An electrolyzer stack is built up on a steel base plate, 880 × 695 mm, which needs something to stand on and to be lifted by.

- Load: 1,700 kg from the plate upwards.
- Rods hang 160 mm below the plate and must clear the floor by 25 mm or more.
- Nuts and springs also hang under the plate, all round. The nearest are 296 mm from its centre lines in both directions.
- The plate has four M16 threads in its underside, 30 mm deep, at x ±115 and y ±200 mm from its centre.
- The plate bows slightly when the stack is clamped, and must be free to do so.
- A truck lifts the whole from the front on forks 150 mm wide and 60 thick, at x ±115.
- At most 120 kg; indoors, with splashes of water.
- 50 a year.

The hanging rods ask for at least 185 mm under the plate, and I make the stand 195 high. At 540 × 530 mm it stays 26 mm or more inside the ring of nuts and springs.

I mill it from one block of 5083. That comes to about 100 kg, where steel would be near 300, and there is no weld to distort the seat. Two tunnels, 170 × 95 mm, run through for the forks, with 10 mm to spare on each side.

The screws sit right over the tunnels, so their heads are reached from inside. Counterbores 55 mm deep leave 45 mm to clamp, and an M16 × 70 then has 25 mm in the plate's thread. Round each screw a pad of 50 mm diameter stands 2 mm proud. The plate touches only these four pads and can bow between them. Paint, masked where needed, covers the rest.

The model, in CadQuery:

```python
"""Stand."""

import cadquery as cq

STAND_W, STAND_D, STAND_H = 540, 530, 195
FORK_W, FORK_H, FORK_PITCH = 170, 95, 230  # the whole stack is lifted only here, on forks
STAND_SCREW_GRIP = 45
STAND_SCREW_SPAN = 400
STAND_HOLE, STAND_CBORE = 17.5, 26
STAND_PAD_D, STAND_PAD_H = 50, 2  # the base bears on four pads and is free to bow between them
EDGE = 1  # lead-ins and broken edges
STAND_SCREWS = [(i * FORK_PITCH / 2, j * STAND_SCREW_SPAN / 2) for i in (-1, 1) for j in (-1, 1)]

forks = (
    cq.Workplane("XY")
    .rarray(FORK_PITCH, 1, 2, 1)
    .box(FORK_W, STAND_D, FORK_H, centered=(True, True, False))
)
outline = (
    cq.Workplane("XY")
    .box(STAND_W, STAND_D, STAND_H, centered=(True, True, False))
    .edges("|Z")
    .fillet(EDGE)
)
pads = (
    cq.Workplane("XY", origin=(0, 0, STAND_H - STAND_PAD_H))
    .pushPoints(STAND_SCREWS)
    .circle(STAND_PAD_D / 2)
    .extrude(STAND_PAD_H)
)
underneath = cq.Workplane(cq.Plane(origin=(0, 0, FORK_H), xDir=(1, 0, 0), normal=(0, 0, -1)))

stand = (
    cq.Workplane("XY")
    .box(STAND_W, STAND_D, STAND_H - STAND_PAD_H, centered=(True, True, False))
    .cut(forks)
    .faces("<Z")
    .edges("|Y")
    .chamfer(EDGE)
    .intersect(outline)
    .union(pads)
    .copyWorkplane(underneath)
    .pushPoints(STAND_SCREWS)
    .cboreHole(STAND_HOLE, STAND_CBORE, STAND_H - FORK_H - STAND_SCREW_GRIP)
)

result = stand
```
